The rear shell of a robot's screen head closes over its electronics. Depths count from the face, positions from its centre. The front shell ends 34 mm deep, 275.4 x 176 mm with full corners, and has a 2 mm tongue inset 1.4 mm; its four screw posts end 24 mm deep at 113 mm left and right, 56 mm up and down. Leads inside reach 43 mm deep. Two steel arms, 2 mm thick and up to 25 mm wide, pass out 32.5 mm left and right, 9.5 mm up. A 16 x 7.6 mm socket that snaps into a 2.5 mm panel sits 27.5 mm up. A hood is screwed on outside, 46 mm left and right, 9.5 mm up, with a small moulding mark 3.6 mm above one screw. Inside, 7 W of heat must escape, also while the head leans back by up to 55 degrees, and two Wi-Fi antennas are stuck to the shell. 2,000 a year.

The antennas rule out metal, and the rounded form calls for a mould, so this is a white ABS moulding. The wall is 2.5 mm, which is also what the socket needs to snap in. The shell goes to 52 mm deep, so its inside at 49.5 mm clears the leads by 6.5 mm. Only the four screw wells and the hood's two bosses, which end 42 mm deep, reach further in, and the leads run clear of them.

The rim starts 0.3 mm behind the front shell. A rebate inside it takes the tongue and keeps the two skins level. Four wells reach down to the front shell's posts, so the screws sit deep and clamp post to post.

Part of the heat leaves with the air: thirteen slots of 18 x 2.5 mm low on the back let it in, and twelve higher up let it out, over 5 cm² each way. When the head leans back, the outlets stand only 5 cm above the inlets, and with the inside 15 K warmer than the room this draught carries about 1 W. The rest leaves through the skin of the head: 0.12 m² at about 4 W/m²K and 15 K passes about 7 W. For the arms I cut slots of 33 x 3 mm, which leave 0.5 mm beside the steel. Two bosses inside take the hood's screws, and a shallow pocket beside one of them clears the hood's moulding mark.

The model, in build123d:

```python
"""Head back. The face's centre is the origin; y points up, and depth runs toward -z."""

import math
from build123d import *

WALL = 2.5  # moulded shells
SEAM = 0.3  # gap between shells
SHEET = 2
CLEAR_ST = 3.3
PILOT = {2.2: 1.7, 2.9: 2.3, 4.2: 3.45}  # cored holes for tapping screws
EAR_X = 31.5
FACE_A = 121.5
FACE_B = 81.3
RIM, CHEEK, BROW, HEAD_N = 2.2, 14, 4.5, 5.2  # white land round the face; swell at the sides and at the top
BEZEL_DEPTH, HEAD_DEPTH, BACK_ROUND, HEAD_LIP = 34, 52, 21, 2
PIVOT_Y = 9.5
BACK_SCREWS, BACK_SEAT = [(x, y) for x in (-113, 113) for y in (-56, 56)], -24
HOOD_SCREW = 46
HOOD_GATE, GATE_POCKET = 3.6, (3.2, 0.6)  # the hood's gate, from its screw, and the pocket in the head's back that takes its vestige
HEAD_SOCKET_Y = PIVOT_Y + 18
HEAD_SOCKET = (16, 7.6, 10)
SIDES = (-1, 1)


def sin(degrees):
    return math.sin(math.radians(degrees))


def cos(degrees):
    return math.cos(math.radians(degrees))


def tan(degrees):
    return math.tan(math.radians(degrees))


def facing(origin, normal, x=None):
    """A place whose z points along normal."""
    return Location(Plane(origin=origin, z_dir=normal, x_dir=x))


def oval(turn, n):
    """A point of the unit superellipse of fullness n."""
    r = (abs(cos(turn)) ** n + abs(sin(turn)) ** n) ** (-1 / n)
    return r * cos(turn), r * sin(turn)


def loop(point, count=48):
    """A closed curve through point(turn); it begins at the top."""
    return Wire(Edge.make_spline([point(90 + 360 * k / count) for k in range(count)], periodic=True, parameters=list(range(count + 1))))


def ring(a, b, n, z, y=0):
    return loop(lambda turn: (a * oval(turn, n)[0], y + b * oval(turn, n)[1], z))


def stack(first, *rest, closed=False):
    """A solid whose skin runs straight from curve to curve, and smoothly through each list of curves. Its ends are flat, or it closes on its first curve."""
    faces, last = [], first
    for step in (*rest, first) if closed else rest:
        curves = [last, *step] if isinstance(step, list) else [last, step]
        heights = [(curve @ t).Z for curve in curves for t in (0, 0.2, 0.5)]
        if max(heights) - min(heights) < 1e-6:
            inner, outer = sorted(curves, key=lambda curve: curve.length)
            faces.append(Face(outer, [inner]))
        else:
            faces += Shell.make_loft(curves).faces()
        last = curves[-1]
    return Solid(Shell(faces if closed else [*faces, Face(first), Face(last)])).fix()


def cone(d, start, end, draft=0.75):
    """A round post or core pin along z: d across at start, and wider by its draft toward end."""
    plane = Plane((0, 0, start), z_dir=(0, 0, end - start))
    return Solid.make_cone(d / 2, d / 2 + abs(end - start) * tan(draft), abs(end - start), plane)


def pilot(screw, mouth, floor):
    """The cored hole for a tapping screw."""
    return cone(PILOT[screw], mouth, floor, -0.55)


def well(grow=0.0, floor=2.0, length=60, d=7):
    """A screw well that stands on z = 0, larger by grow all round."""
    return cone(d + 2 * grow, floor, length)


def seam_ring(inset, z):
    return ring(FACE_A + RIM + CHEEK - inset, FACE_B + RIM + BROW - inset, HEAD_N, z)


def back_side(depth, first=4):
    """Curves of the head's back from the seam to its flat, depth under the skin."""
    rise, edge = HEAD_DEPTH - BEZEL_DEPTH - SEAM, BEZEL_DEPTH + SEAM
    turns = [first + (90 - first) * k / 6 for k in range(7)]
    return [seam_ring(depth + (BACK_ROUND - depth) * (1 - cos(t) / cos(4)), -edge - (rise - depth) * (sin(t) - sin(4)) / (1 - sin(4))) for t in turns]


def back_core():
    curves = back_side(WALL / 2 + 0.3)
    return stack(curves[0], curves[1:])


def back_places():
    return [facing((x, y, BACK_SEAT), (0, 0, -1)) for x, y in BACK_SCREWS]


outer, inner, lip = back_side(0), back_side(WALL, 18), -BEZEL_DEPTH - HEAD_LIP - 0.2
with BuildPart() as wells:
    with Locations(*back_places()):
        add(well(1.6, 0, 40))
    add(back_core().fuse(Solid.make_box(300, 200, 20, Plane((-150, -100, -BEZEL_DEPTH - 2)))), mode=Mode.INTERSECT)
with BuildPart() as back:
    add(stack(outer[-1], outer[-2::-1], seam_ring(1.25, -BEZEL_DEPTH - SEAM), seam_ring(1.3, lip), seam_ring(WALL + 0.5, lip), inner[1:]))
    add(wells.part)
    with Locations(*back_places()):
        add(well(0, 2, 40), mode=Mode.SUBTRACT)
        Cylinder(CLEAR_ST / 2, 6, mode=Mode.SUBTRACT)
    with Locations((-HOOD_SCREW, PIVOT_Y), (HOOD_SCREW, PIVOT_Y)):
        add(cone(6, 10 - HEAD_DEPTH, 1 - HEAD_DEPTH))
        add(pilot(2.9, -HEAD_DEPTH, 11 - HEAD_DEPTH), mode=Mode.SUBTRACT)
    with Locations((-HOOD_SCREW, PIVOT_Y + HOOD_GATE, -HEAD_DEPTH)):
        add(cone(GATE_POCKET[0], GATE_POCKET[1], 0, 5), mode=Mode.SUBTRACT)
    with BuildSketch(Plane.XY.offset(-HEAD_DEPTH - 1)):
        with Locations(*[(side * (EAR_X + SHEET / 2), PIVOT_Y) for side in SIDES]):
            Rectangle(SHEET + 1, 33)
        with Locations((0, HEAD_SOCKET_Y)):
            Rectangle(HEAD_SOCKET[0] + 0.3, HEAD_SOCKET[1] + 0.3)
        with Locations((0, -50)):  # cool air comes in below, and rises inside the head
            with GridLocations(7, 0, 13, 1):
                SlotOverall(18, 2.5, rotation=90)
        with Locations((-88, 36), (88, 36)):
            with GridLocations(7, 0, 6, 1):
                SlotOverall(18, 2.5, rotation=90)
    extrude(amount=WALL + 2, mode=Mode.SUBTRACT)

result = back.part
```
